- Carries a US quarter (24.26 x 1.75 mm) round the handle's axis in a gumball machine, from the entry at the top to the bottom, where it drops out. Refuses dollar coins (26.5 mm).
- Datum: the axis, and the front plate's rear face. Angles run from the top, in the turning direction.
- Coin centre: 22.5 mm from the axis. The plate behind is at 2.4 mm.
- Stem: 8.85 mm, flats 7 mm apart from 0.2 mm on; at 0 degrees they face up and down. Bearing: 14 mm bore, 2.4 to 9.3 mm deep; the next wheel starts at 9.8.
- Coin dog: heel at 43 degrees, reaching in to 28.1 mm from the axis. Without a coin it must stop the carrier within 30 degrees; by 11 degrees a quarter has lifted it 1.4 mm.
- Spring finger from behind: toe 4 mm wide, at 53 degrees, radius 23; free, it reaches in to 1.1 mm from the datum. It should hardly brake from 0 to 10 degrees.
- Torque 4 N m. 20,000 a year.

The disc has to fit a 2.4 mm gap, so it is 2 mm thick with 0.2 mm free on each side. That still encloses the coin's 1.75 mm. Zinc casts such detail to shape; only the flatted hole is broached afterwards.

The recess is 24.46 mm wide, 0.2 over the quarter and too narrow for a dollar. It is open at the rim, so the coin drops in and falls out by its weight, and on both faces, so a refused coin can be reached.

The rim's radius is 29 mm, and a notch 1.5 mm deep lets the dog's heel in. Its trailing wall stands at 32 degrees and meets the heel after 11 degrees of turn. The locked handle then presses with 4000 / 28 = 143 N. A quarter's 1.4 mm of lift clears the 0.9 mm of engagement.

On the back, a hollow 1.1 mm deep takes the finger's toe near home, and a ramp lifts the toe out of the coin recess. A 13.8 mm hub runs in the bearing.

CAD program (FreeCAD, mm):

```python
"""Coin carrier, drawn as seen from behind: +Y is the top, it turns counter-clockwise, and z = 0 lies 1.3 mm behind the front plate's rear face."""

import math

import FreeCAD as App
import Part
from FreeCAD import Vector

STEM = 8.85
STEM_FLATS = 7
FLATS_PLAY = 0.04
COIN, COIN_AT = 24.26, 22.5  # US quarter dollar, 1.75 thick
CARRIER_R, CARRIER_FRONT, CARRIER_BACK, HUB, CATCH_ANGLE, CATCH_DEPTH = 29, -1.1, 0.9, 14, 32, 1.5
RATCHET_Z = 8.5
HOLLOW, HOLLOW_ANGLE, HOLLOW_FLOOR, HOLLOW_MOUTH = 1.1, 47.5, (6, 7), (13, 7.6)  # in the carrier's back, under the spring finger's toe

ORIGIN = Vector(0, 0, 0)
Z = Vector(0, 0, 1)


def polygon(points):
    return Part.makePolygon(points + points[:1])


def flatted(play, z, to):  # the stem's section
    width = STEM_FLATS + 2 * play
    flats = Part.makeBox(2 * STEM, width, to - z, Vector(-STEM, -width / 2, z))
    stem = Part.makeCylinder(STEM / 2 + play, to - z, Vector(0, 0, z))
    return stem.rotated(ORIGIN, Z, 90).common(flats)


def toe_outline(size, z):
    x, y = size[0] / 2, size[1] / 2
    return polygon([
        Vector(-x, COIN_AT - y, z),
        Vector(x, COIN_AT - y, z),
        Vector(x, COIN_AT + y, z),
        Vector(-x, COIN_AT + y, z),
    ])


def toe_hollow():  # from home to the stop the spring finger lies here almost slack, so that it hardly brakes the handle's return
    floor = toe_outline(HOLLOW_FLOOR, CARRIER_BACK - HOLLOW)
    mouth = toe_outline(HOLLOW_MOUTH, CARRIER_BACK)
    return Part.makeLoft([floor, mouth], True, True).rotated(ORIGIN, Z, HOLLOW_ANGLE)


recess = COIN + 0.2


def ramp_outline(run, drop, z):
    return polygon([
        Vector(recess / 3, COIN_AT - drop, z),
        Vector(recess / 2 + run, COIN_AT - drop, z),
        Vector(recess / 2 + run, COIN_AT, z),
        Vector(recess / 3, COIN_AT, z),
    ])


thickness = CARRIER_BACK - CARRIER_FRONT
draft = thickness * math.tan(math.radians(1.5))


def drafted_arc(radius, y, start, angle):  # a sector that widens towards the back
    at = Vector(0, y, CARRIER_FRONT)
    return Part.makeCone(radius, radius + draft, thickness, at, Z, angle).rotated(at, Z, start)


# the coin's recess, open at the top
r = recess / 2
coin_slot = [
    drafted_arc(r, COIN_AT, 180, 180),
    Part.Face(polygon([
        Vector(-r, COIN_AT, CARRIER_FRONT),
        Vector(r, COIN_AT, CARRIER_FRONT),
        Vector(r + draft, COIN_AT, CARRIER_BACK),
        Vector(-r - draft, COIN_AT, CARRIER_BACK),
    ])).extrude(Vector(0, recess, 0)),
]

# without a coin, this notch meets the coin dog's heel after 11 degrees
notch_y = CARRIER_R - CATCH_DEPTH
notch = [
    Part.Face(polygon([
        Vector(-CARRIER_R, notch_y, CARRIER_FRONT),
        Vector(0, notch_y, CARRIER_FRONT),
        Vector(draft, notch_y, CARRIER_BACK),
        Vector(-CARRIER_R, notch_y, CARRIER_BACK),
    ])).extrude(Vector(0, CARRIER_R, 0)),
    Part.Face(polygon([
        Vector(0, notch_y, CARRIER_FRONT),
        Vector(0, notch_y + CARRIER_R, CARRIER_FRONT),
        Vector(0, notch_y + CARRIER_R, CARRIER_BACK),
        Vector(0, notch_y - draft, CARRIER_BACK),
    ])).extrude(Vector(-CARRIER_R, 0, 0)),
    drafted_arc(0, notch_y, -90, 90),
]
notch = [s.rotated(ORIGIN, Z, CATCH_ANGLE) for s in notch]

# the disc's seam lies at the top, where the recess removes it
disc = Part.makeCone(CARRIER_R, CARRIER_R - draft, thickness, Vector(0, 0, CARRIER_FRONT))
plate = disc.rotated(ORIGIN, Z, 90).cut(coin_slot + notch)

hub_r = (HUB - 0.2) / 2
hub_height = RATCHET_Z - CARRIER_BACK
hub = Part.makeCone(
    hub_r,
    hub_r - hub_height * math.tan(math.radians(1)),
    hub_height,
    Vector(0, 0, CARRIER_BACK),
)

# a ramp that lifts the spring finger off the coin
ramp = Part.makeLoft(
    [ramp_outline(0.3, 7.5, CARRIER_BACK - 0.7), ramp_outline(4, 10, CARRIER_BACK)],
    True,
    True,
)

carrier = plate.fuse(hub)
hub_root = [
    e
    for e in carrier.Edges
    if isinstance(e.Curve, Part.Circle)
    and abs(e.Curve.Radius - hub_r) < 1e-4
    and abs(e.Curve.Center.z - CARRIER_BACK) < 1e-4
]
carrier = (
    carrier.makeFillet(0.3, hub_root)
    .cut(ramp)
    .cut(toe_hollow())
    .cut(flatted(FLATS_PLAY, CARRIER_FRONT, RATCHET_Z))
)

result = carrier
Part.show(result)
```
